- The machine stands on four screw-in levelling feet with M10 studs. This part gives each stud its thread.
- It sits under a 40 mm square frame tube with a 3 mm wall and 4 mm outer corner radii. The tube's underside is 25 mm above the stand and has an 11 mm clearance hole for the stud.
- A welded seam to the next tube runs 17 mm from the stud's axis, across the tube's length.
- The foot's hexagon reaches 13 mm above the stand.
- Load: 2,500 N down one stud, when the machine rocks on two feet.
- Wet floor, fat, cleaning agents.
- Needed: 600 a year.

The tube's 3 mm wall holds only two turns of an M10 thread, so the thread gets a block of its own. Stainless 304 welds to the frame and stands the cleaning.

The block is 10 mm thick, one thread diameter. The load spreads over π x 8.5 x 10 = 267 mm² at the thread's core, about 9 MPa. Its underside is then 15 mm above the stand, 2 mm clear of the foot's hexagon.

In plan it is 30 x 30 mm. The flat of the tube's underside is 40 - 2 x 4 = 32 mm wide, which leaves 1 mm on each side. A 2 mm fillet weld fits there: it runs 1 mm onto the tube's rounded corner, which falls away by only 0.1 mm over that width. The edge stays 2 mm from the seam. The corners have a 4 mm radius, so the weld can run round them. It is laser cut from plate, then drilled and tapped right through, and the stud can pass on up into the tube.

CAD program (build123d, mm):

```python
"""Foot pad. The origin is on the stud's axis, at the pad's underside, 15 mm above the stand; z points up."""

import math
from functools import cache
from build123d import *

CUT = Mode.SUBTRACT
ON_BASE = (Align.CENTER, Align.CENTER, Align.MIN)
PAD = 30
PAD_T = 10


def plan(z):
    return Plane.XY.offset(z)


def about(centre, half):
    return (centre - half, centre + half)


def outline(points):
    """A sketch through (u, v) or (u, v, corner radius)."""
    with BuildSketch() as sketch:
        Polygon(*[p[:2] for p in points], align=None)
        for u, v, r in [p for p in points if len(p) == 3]:
            fillet(sketch.vertices().sort_by_distance((u, v, 0))[0], r)
    return sketch.sketch


def rectangle(us, vs, r=0):
    return outline([(*p, r) if r else p for p in ((us[0], vs[0]), (us[1], vs[0]), (us[1], vs[1]), (us[0], vs[1]))])


def prism(plane, sketch, depth, mode=Mode.ADD):
    extrude(plane * sketch, amount=abs(depth), dir=plane.z_dir * math.copysign(1, depth), mode=mode)


def barrel(d, z0, z1, place=Location(), mode=Mode.ADD):
    with Locations(place * Pos(0, 0, z0)):
        Cylinder(d / 2, z1 - z0, align=ON_BASE, mode=mode)


@cache
def make_foot_pad():
    with BuildPart() as pad:
        prism(plan(0), rectangle(about(0, PAD / 2), about(0, PAD / 2), 4), PAD_T)
        barrel(10, 0, PAD_T, mode=CUT)
    return pad.part


result = make_foot_pad()
```
